- Closes the top of the mains wiring box on a ceiling fan filter unit. An electrician takes it off from above to reach the terminals and fuse.
- Datum: middle of the box's opening, level with its two end flanges; x to the back, y along the box, z up.
- It rests on the flanges, which run from y = ±178 to ±196 mm and span x = ±69.3. Each has an M4 thread, at (0, ±185).
- The front and back walls have their outer faces at x = ±71 and stop at z = -1.5. The front gap faces the user and must be covered.
- Screw heads on the front wall reach up to z = -18. Behind the box, another wall stands at x = 72.
- The box is earthed, and any metal in the cover must be too.
- Nobody stands on it. Two people lift the whole unit, so keep it light.
- Air at 5 to 40 °C; no silicone.
- 3,000 a year, from a sheet-metal shop.

Only the front gap has to be covered, so one fold is enough. The cover is a flat plate with a lip along its front, laser-cut and folded from 1.5 mm 5052 aluminium. It weighs about 91 cm³ x 2.68 g/cm³ = 0.24 kg; steel of that thickness would weigh 0.72 kg.

The lip hangs 12.5 mm below the flanges, past the gap, and ends over 5 mm above the screw heads. It stands 0.2 mm off the front wall, and it stiffens the long front edge. The back edge stays flat, because a 1.5 mm lip can't enter the 1 mm between the box and the wall behind. The ends need no lip, since the plate lies on the flanges there.

The bend has a 1.5 mm inside radius. Its curve starts 0.4 mm beyond the flanges, so the plate still lies flat.

Two 5 mm holes, 370 mm apart, give the M4 screws 0.5 mm of play all round. The aluminium is left bare, so toothed washers under the screw heads can bite into it and earth the cover. Corners rounded to 2 mm spare the electrician's hands.

The part in FreeCAD (millimetres):

```python
"""Box cover."""

import FreeCAD as App
import Part
from FreeCAD import Vector

SHEET = 1.5
SEAM = 0.2
BOX_W = 142
BOX_L = 392
COVER_LIP, COVER_SCREW_Y = 14, BOX_L / 2 - 11


def edges_at(shape, x, z):
    """Edges whose centres lie at x and z, at any y."""
    return [e for e in shape.Edges
            if abs(e.CenterOfMass.x - x) < 1e-4 and abs(e.CenterOfMass.z - z) < 1e-4]


front = -BOX_W / 2 - SEAM - SHEET
lip_end = SHEET - COVER_LIP

# Section of folded sheet
points = [
    (BOX_W / 2, SHEET),
    (front, SHEET),
    (front, lip_end),
    (front + SHEET, lip_end),
    (front + SHEET, 0),
    (BOX_W / 2, 0),
]
section = Part.makePolygon([Vector(x, -BOX_L / 2, z) for x, z in points + points[:1]])
cover = Part.Face(section).extrude(Vector(0, BOX_L, 0))

# Inside and outside of the bend
cover = cover.makeFillet(SHEET, edges_at(cover, front + SHEET, 0))
cover = cover.makeFillet(2 * SHEET, edges_at(cover, front, SHEET))

# Corners of the top and of the lip
cover = cover.makeFillet(2, edges_at(cover, BOX_W / 2, SHEET / 2))
cover = cover.makeFillet(2, edges_at(cover, front + SHEET / 2, lip_end))

# Upright holes
for y in (-COVER_SCREW_Y, COVER_SCREW_Y):
    cover = cover.cut(Part.makeCylinder(5 / 2, 3 * SHEET, Vector(0, y, -SHEET)))

result = cover
Part.show(result)
```
